- A glowing side wall for two neighbouring ducts of a mini drone. The same part must serve left and right: 400,000 a year.
- Heights count from the underside of the frame's floor; radii from the two duct axes, 61 mm apart.
- Floor: 0.7 mm thick, edge at radius 28.9 mm.
- Shell rim above: lower edge at height 6.9 mm, outside radius 32.3 mm, inside radius 31.6 mm. Floor and rim close on the band from below and above.
- Between the ducts the outline is a hollow arc, centred 34 mm from both axes.
- The band ends 24.2 mm inboard of the line through the axes.
- LED strip: 3 mm high, 0.2 mm thick, on edge against frame ribs at radius 28.9 mm, its foot at height 1.4 mm. LEDs reach radius 29.6 mm. Ribs stand at −130, −56 and 38 degrees, among others, from outboard toward the other duct. The strip must be held without glue.
- Must spread the light.

Because floor and rim trap the band, it needs no screws, only features that locate it. It is moulded in translucent, diffusing PP with a 0.7 mm wall.

The wall is a cone, from 29.7 mm radius at the foot to 32.2 mm at the top. That joins the narrower floor to the wider rim, and its slope of about 20 degrees releases easily from the mould. The outline is symmetrical front to rear, so turning the part half round fits it to the other side.

Round each duct, four tabs lie on the floor and three lugs stand up inside the rim. Three thin ribs press on the LED strip at −133, −52 and 42 degrees. They stand 3 to 4 degrees beside the frame's ribs, so the strip is bent slightly between them and wedged, with no adhesive.

The model, in build123d:

```python
"""Light band. The band of the ducts on +x: two arcs and the hollow between them.

The underside of the frame's floor lies at z = 25.6, and the duct axes at x = 44.5, y = -30.5 and 30.5.
"""

from math import atan2, cos, degrees, radians, sin, sqrt
from build123d import *

WALL = 0.7  # the airframe is PP, since walls this thin don't fill in ABS
ROTOR_X, ROTOR_Y = 44.5, 30.5
ROTORS = {"front left": (1, -1, 1, 48), "front right": (-1, -1, -1, -42), "rear right": (-1, 1, 1, 40), "rear left": (1, 1, -1, -40)}
DUCT_R = 32.3
FLOOR_Z = 25.6
SPLIT_Z = 28.5
RIM_Z = 32.5
DECK_Z = FLOOR_Z + WALL
FLOOR_R = 28.9
NOTCH_REACH = 34.0  # from each rotor to the centre of the hollow between two ducts
NOTCH_X = ROTOR_X + sqrt(NOTCH_REACH**2 - ROTOR_Y**2)
NOTCH_ANGLE = degrees(atan2(ROTOR_Y, NOTCH_X - ROTOR_X))
BAND_WALL, BAND_FOOT_R, BAND_TOP_R, BAND_END_X = WALL, 29.7, 32.2, 20.3
BAND_TABS, TAB_ANGLE = (-122, -45, 0, 50), 6
BAND_LUGS = (-125, -60, 15)
STRIP_GRIPS = (-133, -52, 42)
STRIP_Z = DECK_Z + BAND_WALL
CORNERS = [(sx, sy) for sx, sy, _, _ in ROTORS.values()]


def heading(sx, sy, angle):
    """An angle round that rotor, as a direction in plan."""
    return degrees(atan2(-sy * sin(radians(angle)), sx * cos(radians(angle))))


def at_ducts(angles, corners=CORNERS):
    """Places on the rotors' axes whose x points along each angle."""
    return [Pos(sx * ROTOR_X, sy * ROTOR_Y) * Rot(0, 0, heading(sx, sy, a)) for sx, sy in corners for a in angles]


def turned(profile, angle=360):
    """A solid of revolution about z, from its (r, z) corners."""
    with BuildPart() as solid:
        with BuildSketch(Plane.XZ):
            Polygon(*profile, align=None)
        revolve(axis=Axis.Z, revolution_arc=angle)
    return solid.part


def rib(profile, width):
    """An (x, z) outline, drawn out to both sides of y = 0."""
    with BuildPart() as solid:
        with BuildSketch(Plane.XZ):
            Polygon(*profile, align=None)
        extrude(amount=width / 2, both=True)
    return solid.part


def band_section():
    return [(BAND_FOOT_R - BAND_WALL, FLOOR_Z), (BAND_FOOT_R, FLOOR_Z), (BAND_TOP_R - 0.02, RIM_Z - 0.4), (BAND_TOP_R, RIM_Z), (BAND_TOP_R - BAND_WALL, RIM_Z)]


sweep_angle, inside = 160 + NOTCH_ANGLE, BAND_FOOT_R - BAND_WALL
with BuildPart() as band:
    for sy, start in ((-1, -160), (1, -NOTCH_ANGLE)):
        with Locations(Pos(ROTOR_X, sy * ROTOR_Y) * Rot(0, 0, start)):
            add(turned(band_section(), sweep_angle))
    with Locations(Pos(NOTCH_X, 0) * Rot(0, 0, 180 - NOTCH_ANGLE)):
        add(turned([(NOTCH_REACH - r, z) for r, z in band_section()], 2 * NOTCH_ANGLE))
    split(bisect_by=Plane.YZ.offset(BAND_END_X))
    # tabs that lie on the frame's floor
    for sy in (-1, 1):
        for a in BAND_TABS:
            with Locations(Pos(ROTOR_X, sy * ROTOR_Y) * Rot(0, 0, heading(1, sy, a) - TAB_ANGLE / 2)):
                add(turned([(FLOOR_R - 1, DECK_Z), (inside, DECK_Z), (inside, FLOOR_Z), (inside + 0.4, FLOOR_Z), (BAND_FOOT_R, STRIP_Z), (FLOOR_R - 1, STRIP_Z)], TAB_ANGLE))
    # lugs that stand up inside the shell's rim
    rim = DUCT_R - WALL - 0.1
    with Locations(*at_ducts(BAND_LUGS, [(1, -1), (1, 1)])):
        add(rib([(rim - 0.85, RIM_Z - 2.4), (rim - 0.3, RIM_Z - 2.4), (rim, RIM_Z - 1), (rim, RIM_Z + 0.5), (rim - 0.15, RIM_Z + 0.7), (rim - 0.8, RIM_Z + 0.7)], 2))
    # ribs beside the frame's, between which the LED strips are wedged
    with Locations(*at_ducts(STRIP_GRIPS, [(1, -1), (1, 1)])):
        jaw = FLOOR_R + 0.02
        add(rib([(jaw, FLOOR_Z), (jaw + 0.4, FLOOR_Z), (jaw + 1.85, SPLIT_Z + 1.2), (jaw + 0.6, SPLIT_Z + 1.2), (jaw, SPLIT_Z)], WALL))

result = band.part
```
